We need the single member that ties the left and right frames of a power wheelchair together and supports its drive box.

Datum: the member's centre; y across the chair, s along the box's width, rising forward at 37.5° to the floor, t square to both, up and back.

- It spans 456 mm between two flat bracket plates, each 62 mm wide and 12 mm thick. Each has four holes for M5 countersunk screws, 25 mm long, at s = ±13, t = ±8.
- The box's floor rests on top, 15 mm above the centre. It has 5.5 mm holes at s = ±13, y = ±190.
- The box with battery weighs about 4 kg.
- Worst load: one front wheel stopped by a kerb while the far drive pushes with 354 N. That racks the frame and bends each end with about 80 N m.
- Rain and daily wiping.

Yearly need: 200.

The member needs a constant section with threads at its ends, which an extrusion gives with little further work. I choose 6063-T6, 60 x 30 mm with 1.5 mm walls, sawn to 456 mm.

Four screw ports are part of the section, at the brackets' hole positions. Each sits on a rib 8 mm wide that grows from the upper or lower wall. The ends are tapped M5, 16 mm deep; the screws reach 13 mm past the 12 mm brackets.

The upper ribs serve a second time: the box's four screws go down into them, where a bare 1.5 mm wall would hold barely two turns of thread.

The push is level and the section leans, so the 80 N m bends it both ways: 49 N m across its height and 63 N m across its width. Counting only the walls, the section moduli are about 2770 and 4110 mm³, which gives 18 + 15 = 33 MPa at a corner. Stiffness and the box's seat set the size, not strength.

The model, in CadQuery:

```python
"""Cross member. X is the brief's s, Y its t, and Z runs across the chair, along its y."""

import cadquery as cq

HEAVY_T = 12
PITCH = {3: 0.5, 4: 0.7, 5: 0.8, 6: 1, 8: 1.25, 12: 1.75}
Y_BEAM = 240
Y_BRACKET = Y_BEAM - HEAVY_T
MEMBER_W = 60
MEMBER_H = 30
MEMBER_WALL = 1.5
MEMBER_PORT = 13
MEMBER_PORTS = [(s, t) for s in (-MEMBER_PORT, MEMBER_PORT) for t in (-8, 8)]
TRAY_SCREWS = [(s, y) for s in (-MEMBER_PORT, MEMBER_PORT) for y in (-190, 190)]

# Round-ended ribs, 8 wide, reaching from beyond the walls to 4 from the middle
ribs = (
    cq.Workplane("XY")
    .rarray(2 * MEMBER_PORT, 28, 2, 2)
    .slot2D(20, 8, 90)
    .extrude(Y_BRACKET, both=True)
)

cavity = (
    cq.Workplane("XY")
    .box(MEMBER_W - 2 * MEMBER_WALL, MEMBER_H - 2 * MEMBER_WALL, 2 * Y_BRACKET)
    .cut(ribs)
    .edges("|Z and (<Y or >Y)")
    .fillet(1)
)

ports = (
    cq.Workplane("XY")
    .pushPoints(MEMBER_PORTS)
    .circle((5 - PITCH[5]) / 2)
    .extrude(Y_BRACKET, both=True)
)

member = (
    cq.Workplane("XY")
    .box(MEMBER_W, MEMBER_H, 2 * Y_BRACKET)
    .edges("|Z")
    .fillet(2)
    .cut(cavity)
    .cut(ports)
)

# Wider mouths of the ports at both ends
for z, depth in ((Y_BRACKET, -16), (-Y_BRACKET, 16)):
    member = member.cut(
        cq.Workplane("XY", origin=(0, 0, z))
        .pushPoints(MEMBER_PORTS)
        .circle(5 / 2)
        .extrude(depth)
    )

# Tray screw holes, through the upper ribs into the cavity
tray_holes = (
    cq.Workplane("XZ", origin=(0, MEMBER_H / 2, 0))
    .pushPoints(TRAY_SCREWS)
    .circle(5 / 2)
    .extrude(11 + 3 * PITCH[5])
)

result = member.cut(tray_holes)
```
